The encoder room of a servo motor is open at the rear and needs a lid that a workshop can take off. Seen from the housing's rear face, with positions from the shaft axis, there are M3 threads at (±24.5, 35.3) and (±37, -22.3), and the opening is round with a radius of 35.3 mm, widened at the top, bottom and sides. The housing's end is about 84.6 mm wide and reaches 45.5 mm up and 42.3 mm down. Above 17.3 mm up it is only 63.6 mm wide, and below 25.9 mm down it narrows to a foot 34.6 mm wide. Its face is machined and stays bare of paint. The encoder, 38 mm across, stands 2.7 mm out of that face and must not be touched. A foam gasket, 1.2 mm thick, lies between and should be squeezed by about a third to keep dust out. The lid should also be earthed through the housing. Loads are only those of handling; 20,000 are needed a year.

A flat lid would strike the encoder, which stands proud of the housing. The middle is therefore raised into a dome 57 mm across and 4.4 mm high. Its inside clears the encoder by 2.1 mm.

That shape, with pads and a lip on the other side, comes out of a die in one shot, so it is an A380 die casting with a 1.5 mm plate. It needs no machining: it is trimmed, tumbled and painted.

Around each screw hole a pad 5.2 mm across stands 0.8 mm down. The pads land on the housing and stop the foam at 0.8 mm, two thirds of its free height, however hard the screws are turned. Left bare of paint, they also earth the lid.

A round lip of 35 mm radius reaches 2 mm below the plate. It tapers for the die, which leaves 0.4 mm of play at the opening's edge. So it centres the lid roughly before the screws go in, and their holes, with 0.2 mm of play, do the rest.

The model, in build123d:

```python
"""Rear cover. The origin lies on the shaft axis at the plate's underside, 0.8 from the housing's rear face; z points away from the housing, y up."""

import math
from build123d import *

CLEARANCE = {2: 2.4, 2.5: 2.9, 3: 3.4, 4: 4.5}
SIDE = 44  # half the housing's width at its front, before the taper
REAR_L, LUG_T, REAR_TAPER = 36, 3.4, 3
PLATFORM_HALF = 33.5
LEDGE_Z, SKIRT_Z, FOOT_HALF = 19, -27.6, 19
ROOM_R = 35.3
GASKET_GAP = 0.8
PAD_D = 5.2
COVER_T, DOME_D, DOME_H, COVER_TOP = 1.5, 57, 4.4, 44.5
COVER_SCREWS = [(-24.5, 35.3), (24.5, 35.3), (37, -22.3), (-37, -22.3)]
UP = (Align.CENTER, Align.CENTER, Align.MIN)
DOWN = (Align.CENTER, Align.CENTER, Align.MAX)


def slope(angle):
    return math.tan(math.radians(angle))


def both_sides(points):
    """A right half, from the top down, and its mirror image."""
    return points + [(-x, *rest) for x, *rest in reversed(points)]


def outline(points, plane=Plane.XY):
    """A sketch through corners (x, y) or (x, y, radius)."""
    clockwise = sum(p[0] * q[1] - p[1] * q[0] for p, q in zip(points, points[1:] + points[:1])) < 0
    with BuildSketch(plane) as sketch:
        Polygon(*[p[:2] for p in (points[::-1] if clockwise else points)], align=None)
        for x, y, *radius in points:
            if radius:
                fillet(sketch.vertices().sort_by_distance((x, y, 0))[0], radius[0])
    return sketch.sketch


def section(points):
    """A half section (r, z), to revolve about z."""
    return outline(points, Plane.XZ)


def rear_corners(z, top, top_radius=1.5):
    """The rear housing's section at z, here counted from the housing's front: connector platform, side cheeks, bevelled lower corners and foot."""
    d = (z - LUG_T) * slope(REAR_TAPER)
    return both_sides([
        (PLATFORM_HALF - d, top, top_radius), (PLATFORM_HALF - d, LEDGE_Z - d, 4 + d), (SIDE - d, LEDGE_Z - d, 1.5), (SIDE - d, SKIRT_Z + d, 1.5),
        (30 - d / 3, SKIRT_Z + d, 2), (FOOT_HALF - d, -36 + d / 2, 2), (FOOT_HALF - d, d - SIDE, 2),
    ])


def cover_outline():
    return outline(rear_corners(REAR_L + 2, COVER_TOP, 6))


r, top, lip = DOME_D / 2, COVER_T + DOME_H, ROOM_R - 0.3
with BuildPart() as part:
    extrude(cover_outline(), amount=COVER_T, taper=5)
    # raised centre, with a ring groove in its face
    revolve(section([(0, 1), (r + 2, 1), (r + 2, COVER_T), (r, COVER_T, 0.6), (r - 1, top, 4), (21.5, top), (21, top - 0.4), (20, top - 0.4), (19.5, top), (0, top)]), Axis.Z)
    revolve(section([(0, 0), (r - 1.5, 0), (r - 2.7, top - 1.9, 2.5), (0, top - 1.9)]), Axis.Z, mode=Mode.SUBTRACT)
    # a lip centres it in the encoder room
    revolve(section([(lip - 3, 1), (lip, 1), (lip, 0), (lip - 0.3, -2), (lip - 1.7, -2), (lip - 1.9, 0, 0.6), (lip - 3, 0)]), Axis.Z)
    with Locations(*COVER_SCREWS):
        Cone(PAD_D / 2 - 0.05, PAD_D / 2, GASKET_GAP, align=DOWN)
        Cone(CLEARANCE[3] / 2, CLEARANCE[3] / 2 + 0.15, COVER_T, align=UP, mode=Mode.SUBTRACT)
        Cone(CLEARANCE[3] / 2 + 0.05, CLEARANCE[3] / 2, GASKET_GAP, align=DOWN, mode=Mode.SUBTRACT)

result = part.part
```
